A servo motor's magnet ring needs a carrier on its shaft. Design that carrier; 600 are needed a year.

Distances run backwards from the rear face of a ball bearing.

- Bearing: the inner ring is 40 to 43.8 mm in diameter and turns with the shaft. The outer ring and the housing's face stand still in the same plane.
- Shaft: 39.98 mm, with a 3 × 3 mm key from 14 to 34 mm.
- Magnet ring: 72 mm bore, 80 mm outside, from 1 to 23 mm. It is glued on and needs the carrier to close its magnetic circuit.
- Brake hub: bears on the carrier at 26 mm, and a circlip behind it holds the stack against the bearing.
- The rotor goes in from behind through an 80.8 mm stator bore.
- 3,430 rpm, about 5 N m at peak.

The magnets need iron behind them, so the carrier is solid steel from the 40 mm bore out to 71.96 mm. The load is slight: 5 N m at 36 mm radius is 140 N, spread over nearly 5,000 mm² of glue. A free-cutting steel therefore does, turned from bar, with the keyway broached right through.

At the front a boss 42.4 mm across and 1 mm high touches only the bearing's inner ring and holds the rest clear of the housing. Its wall is 1.2 mm and the keyway is 1.4 mm high, so the boss is cut through at one place; the remaining ring still bears. At the rear a 75 mm collar, 3 mm thick, stops the magnet ring when it is slid on from the front. It is smaller than the magnets, so it passes the stator. The overall length is 26 mm, from the bearing to the brake hub.

CAD program (build123d, mm):

```python
"""Rotor yoke 40. The bearing's rear face lies at z = -10, and backwards is -z."""

from functools import cache
from types import SimpleNamespace as Sizes
from build123d import *

A40 = Sizes(size=40, od=170, ring=28, length=33, brim=4, brim_bore=140, circle=158, out_circle=120, pilot=132, m=6, bolt=50, keeper=35, out_bolt=20, web=12, land=18, port=40.5, port_m=5,
            flex=100, wave=10, wave_bore=40, wave_circle=52, wave_m=5, wave_bolt=14, flange=10, body=144, stator=126, magnets=80, yoke=72, stack=22, field=11, coil=6, rear_m=4,
            shaft=40, bore=32, bearing=52, seal=47, clip=(37.5, 1.75), tube=30, nose_seal=47, board_x=15)
A32 = Sizes(size=32, od=142, ring=23.6, length=27.9, brim=3.6, brim_bore=114, circle=132, out_circle=99, pilot=110, m=5, bolt=40, keeper=30, out_bolt=16, web=9, land=17, port=34, port_m=5,
            flex=80, wave=8.6, wave_bore=32, wave_circle=44, wave_m=4, wave_bolt=12, flange=8, body=120, stator=104, magnets=66, yoke=59, stack=16, field=9, coil=4, rear_m=4,
            shaft=35, bore=26, bearing=47, seal=42, clip=(33, 1.5), tube=24, nose_seal=42, board_x=10)
A25 = Sizes(size=25, od=110, ring=19.5, length=22, brim=3.4, brim_bore=88, circle=102, out_circle=76, pilot=84, m=4, bolt=35, keeper=25, out_bolt=12, web=7, land=14, port=27.4, port_m=4,
            flex=61, wave=6.3, wave_bore=24, wave_circle=33, wave_m=3, wave_bolt=8, flange=8, body=92, stator=78, magnets=48, yoke=42, stack=12, field=7, coil=4.7, rear_m=3,
            shaft=25, bore=19, bearing=37, seal=32, clip=(23.9, 1.2), tube=17, nose_seal=32, board_x=0)
SLIP = 0.04
LEAD = 0.5
HUB_LOW = -10
SEAL_W = 4
STACK_TOP = -11
WINDING = 4.5
WINDING_AIR = 1.5
CHAMBER = 7
LID = 3.5
LID_HUB = 2
LIP = 2
KEY = 3
KEY_RISE = 1.4
YOKE_BOSS = 1.2  # the wall of the yoke's boss, which bears on the rear bearing's inner ring; the keyway cuts right through it
for a in (A40, A32, A25):
    a.wave_top = a.length - 1.5
    a.wave_low = a.wave_top - a.wave
    a.stack_low = STACK_TOP - a.stack
    a.brake_top = a.stack_low - WINDING - WINDING_AIR
    a.field_top = a.clip_top = a.brake_top - 7
    a.field_low = a.field_top - a.field
    a.back = a.field_low + 4.5
    a.key_low = a.brake_top - 5
    a.lid = a.field_low - CHAMBER
    a.rear = a.lid - LID
    a.shaft_end = a.lid + LID_HUB + 0.8
    a.rear_circle = (a.body + a.stator) / 2
    a.exit_circle = a.stator - 10
    a.nose_top = a.length + SEAL_W - 1
    a.bush_low = a.length + SEAL_W
    a.bush_top = a.length + a.web + 2.5
    a.tube_top = a.bush_top - LIP - 0.3
    a.stator_screw = 6 if a.body - a.stator < 17 else 8


def outline(corners, plane=Plane.XY):
    """A polygon; a third number rounds that corner."""
    with BuildSketch() as s:
        with BuildLine():
            Polyline([c[:2] for c in corners], close=True)
        make_face()
        for c in corners:
            if len(c) > 2:
                fillet(s.vertices().sort_by_distance((*c[:2], 0))[0], c[2])
    face = s.face()
    return plane * (face if face.normal_at().Z > 0 else -face)


def turned(profile, at=Plane.XY, mode=Mode.ADD):
    """Revolves a profile of (radius, height) about the plane's normal."""
    revolve(outline(profile, Plane(at.origin, at.x_dir, -at.y_dir)), Axis(at.origin, at.z_dir), mode=mode)


def block(x, y, z, at=Plane.XY, mode=Mode.ADD):
    with Locations(at), Locations((min(x), min(y), min(z))):
        Box(abs(x[1] - x[0]), abs(y[1] - y[0]), abs(z[1] - z[0]), align=Align.MIN, mode=mode)


def yoke_profile(a):
    r, boss, low = (a.yoke - SLIP) / 2, a.shaft / 2 + YOKE_BOSS, a.stack_low - 3
    return [(a.shaft / 2 + 0.3, HUB_LOW), (boss, HUB_LOW), (boss, STACK_TOP), (r - LEAD, STACK_TOP), (r, STACK_TOP - LEAD), (r, a.stack_low), (r + 1.5, a.stack_low), (r + 1.5, low),
            (a.shaft / 2 + 0.3, low), (a.shaft / 2, low + 0.3), (a.shaft / 2, HUB_LOW - 0.3)]


def keyway(a, z0, z1):
    block((0, a.shaft / 2 + KEY_RISE), (-KEY / 2, KEY / 2), (z0, z1), mode=Mode.SUBTRACT)


@cache
def make_rotor_yoke(size):
    a = BY_SIZE[size]
    with BuildPart() as p:
        turned(yoke_profile(a))
        keyway(a, 0, a.brake_top)
    return p.part


BY_SIZE = {a.size: a for a in (A40, A32, A25)}

result = make_rotor_yoke(40)
```
